A wheel pod on a wall-climbing blasting robot tilts ±15° on one pin, and that pin is your job. Measure along it from the middle of the joint.

- The eye on the robot's frame reaches 21 mm to each side and has a 25 H7 bore.
- A fork's two bronze bushes, 25 H8, run from 21.2 to 39.2 mm on each side. The fork's outer faces are at 39.2 mm.
- An M8 set screw in the eye points at the pin's middle. It must keep the pin from turning in the eye, so that only the bushes wear.
- Beyond one outer face there are 8 mm of room, beyond the other plenty.

In a fall, the safety rope loads the bushes with 12 kN each, in opposite directions. Thrust along the pin goes through the bushes' flanges. Wet grit gets everywhere. The pin has to come out with hand tools. Quantity: 200 a year.

The fall load sets the section. Each bush's 12 kN acts 9.2 mm outside the eye, so the pin bends with 110 N m. At 24.94 mm diameter with a 12 mm bore that is 77 MPa, against about 205 MPa yield for 304. The bore therefore costs little strength and saves weight. I choose stainless steel because rust would seize the joint.

The diameter leaves 0.06 mm of play in a 25 mm bore. A 32 mm head, 3 mm thick, stops the pin at one side, and a groove for a standard 25 mm circlip at the other. Between them are 78.9 mm for a 78.4 mm fork, so the fork isn't pinched. The grooved end stands 4.6 mm out, within the 8 mm allowed.

A flat 12 mm long and 1 mm deep at the middle takes the set screw, which then holds the pin without raising a burr in the bore. Head, body and groove are turned in one chucking; the flat is milled.

CAD program (OpenSCAD, mm):

```openscad
// Pivot pin.

$fn = 96;

pivot_d = 25;
pivot_play = 0.06;
bush_l = 16;
bush_flange_t = 2;
hinge_w = 42;
hinge_play = 0.2;
fork_slot = hinge_w / 2 + hinge_play + bush_flange_t;  // half the room between the cheeks
fork_half = fork_slot + bush_l;

// head and circlip keep the pin in; the set screw on its flat keeps it from turning in the eye
pin_head_d = 32;
pin_head_t = 3;
pin_head_chamfer = 0.5;
pin_bore = 12;
pin_end_play = 0.5;
pin_tip = 3;
pin_tip_chamfer = 1;
pin_flat_l = 12;
pin_flat_depth = 1;
circlip_groove_d = 23.9;
circlip_groove_w = 1.3;

pin_r = (pivot_d - pivot_play) / 2;
pin_half = fork_half + pin_end_play / 2;
pin_end = pin_half + circlip_groove_w + pin_tip;

// A turned section (radius, z)
pin_section = [
    [pin_bore / 2, -pin_half - pin_head_t],
    [pin_head_d / 2 - pin_head_chamfer, -pin_half - pin_head_t],
    [pin_head_d / 2, -pin_half - pin_head_t + pin_head_chamfer],
    [pin_head_d / 2, -pin_half],
    [pin_r, -pin_half],
    [pin_r, pin_half],
    [circlip_groove_d / 2, pin_half],
    [circlip_groove_d / 2, pin_end - pin_tip],
    [pin_r, pin_end - pin_tip],
    [pin_r, pin_end - pin_tip_chamfer],
    [pin_r - pin_tip_chamfer, pin_end],
    [pin_bore / 2, pin_end]
];

module pin() {
    difference() {
        rotate_extrude() polygon(pin_section);

        // flat for the set screw
        translate([pin_r - pin_flat_depth, -pivot_d, -pin_flat_l / 2])
            cube([pivot_d, 2 * pivot_d, pin_flat_l]);
    }
}

pin();
```
